Between a robot's shoulder and elbow housings, whose mouth faces stand 427 mm apart, a link must carry up to 433 N m of bending at the shoulder and 204 N m at the elbow. The shoulder's mouth is bored 116 mm, in a 152 mm skin, and has fifteen M4 countersunk radial screws 6 mm from its face; the elbow's is 89 mm in a 118 mm skin, with fifteen M3 at 4.5 mm. Screws stand in 22.5° steps from 22.5°, and each mouth has a slot at 0° for a 4 mm pin. The mouths accept 14 and 11 mm of length. Wires with plugs that need a clear 17 mm pass inside, and a rubber-lined hose clamp closes on a diameter of 114.5 mm, 221 mm from the shoulder face. The arm works in a welding shop; 500 are built a year.

A hollow round link gives the same stiffness in every direction and leaves room for the wires. I cast it in A356 on a sand core, in one piece with both spigots, so no tube joint lies in the load path. At 500 a year a sand pattern is enough, and only the ends are milled.

The skin runs from 152 mm to a 112 mm waist and out to 118 mm, with a 4.5 mm wall. Even with the full shoulder moment at the waist, stress is 433,000/39,300 = 11 MPa, so strength has plenty of section. Stiffness has too: with that moment along all 427 mm, a tube of the waist's size (2,200,000 mm⁴, 72,000 MPa) bends by 433,000 × 427²/(2 × 72,000 × 2,200,000) = 0.25 mm at the elbow.

The spigots are 115.96 and 88.96 mm across, with walls of 11 and 9 mm for the threads. Each row of threads sits 0.15 mm nearer the shoulder than the screws' countersinks, which draws the faces tight. A reamed hole in each spigot takes the pin that sets the angle.

The model, in CadQuery:

```python
"""Upper arm."""

import cadquery as cq

UPPER_ARM_LENGTH = 607
FIT = 0.04  # comes off the shaft of a spigot, a pilot or a bonded seat
EDGE = 0.5  # lead-in chamfer
STATIONS = 16  # places round a spigot, the first for its pin
DRAW = 0.15
KEY_D = 4
KEY_L = 8
KEY_PROUD = 2.5
KEY_Z = 4


class JointSizes:
    """A named set of sizes."""

    def __init__(self, d, reach, spigot_d, spigot_l, radial, radial_z, lip):
        self.d = d
        self.reach = reach
        self.spigot_d = spigot_d
        self.spigot_l = spigot_l
        self.radial = radial
        self.radial_z = radial_z
        self.lip = lip


class LinkSizes:
    """A named set of sizes."""

    def __init__(self, ends, length, wall, waist):
        self.ends = ends
        self.length = length
        self.wall = wall
        self.waist = waist


LARGE = JointSizes(d=152, reach=106, spigot_d=116, spigot_l=14, radial=(4, 12), radial_z=6, lip=3)
MEDIUM = JointSizes(d=118, reach=74, spigot_d=89, spigot_l=11, radial=(3, 10), radial_z=4.5, lip=3)
UPPER_ARM = LinkSizes(ends=(LARGE, MEDIUM), length=UPPER_ARM_LENGTH - LARGE.reach - MEDIUM.reach, wall=4.5,
                      waist=[(145, 50), (132, 100), (122, 150), (114.5, 220), (112, 290), (114, 360)])


def spokes(d, count, z):
    """Places round a cylinder; their z points outward."""
    return [cq.Location((0, 0, 0), (0, 0, 1), 360 * k / count) * cq.Location((d / 2, 0, z), (0, 1, 0), 90)
            for k in range(count)]


def drill(places, d, depth):
    hole = cq.Workplane("XY").circle(d / 2).extrude(-depth).val()
    return cq.Compound.makeCompound([hole.moved(place) for place in places])


def screw_grip(j):
    """Length of a radial screw inside the spigot."""
    return j.radial[1] - j.lip


def link_ends(link):
    """Size and face of both ends; z points out of the link."""
    return list(zip(link.ends, (cq.Location((0, 0, 0), (1, 0, 0), 180), cq.Location((0, 0, link.length)))))


def spigot_bore(j):
    return j.spigot_d - 2 * (screw_grip(j) + 2)


def link_skin(link):
    outline = [(d / 2, z) for d, z in ((link.ends[0].d, 0), *link.waist, (link.ends[1].d, link.length))]
    return (
        cq.Workplane("XZ")
        .moveTo(*outline[0])
        .spline(outline[1:], includeCurrent=True)
        .lineTo(0, link.length)
        .lineTo(0, 0)
        .close()
        .revolve(360, (0, 0, 0), (0, 1, 0))
    )


def link_room(link, past=18):
    """The hollow of a link, which runs out through both spigots"""
    (a, b), top = link.ends, link.length
    outline = [(d / 2 - link.wall, z) for d, z in ((a.d - 1, 12), *link.waist, (b.d - 1, top - 12))]
    return (
        cq.Workplane("XZ")
        .moveTo(*outline[0])
        .spline(outline[1:], includeCurrent=True)
        .lineTo(outline[-1][0] - 4, top - 7)
        .lineTo(spigot_bore(b) / 2, top - 6)
        .lineTo(spigot_bore(b) / 2, top + past)
        .lineTo(0, top + past)
        .lineTo(0, -past)
        .lineTo(spigot_bore(a) / 2, -past)
        .lineTo(spigot_bore(a) / 2, 6)
        .lineTo(outline[0][0] - 4, 7)
        .close()
        .revolve(360, (0, 0, 0), (0, 1, 0))
    )


def make_link(link):
    arm = link_skin(link)
    for j, at in link_ends(link):
        spigot = cq.Workplane("XY").circle((j.spigot_d - FIT) / 2).extrude(j.spigot_l).faces(">Z").edges().chamfer(EDGE)
        arm = arm.union(spigot.val().moved(at))
    arm = arm.cut(link_room(link))
    for j, at in link_ends(link):
        radial_places = spokes(j.spigot_d, STATIONS, j.radial_z - DRAW)[1:]
        key_place = spokes(j.spigot_d, 1, KEY_Z)
        arm = arm.cut(drill(radial_places, j.radial[0], screw_grip(j) + 3).moved(at))
        arm = arm.cut(drill(key_place, KEY_D, KEY_L - KEY_PROUD).moved(at))
    return arm


result = make_link(UPPER_ARM)
```
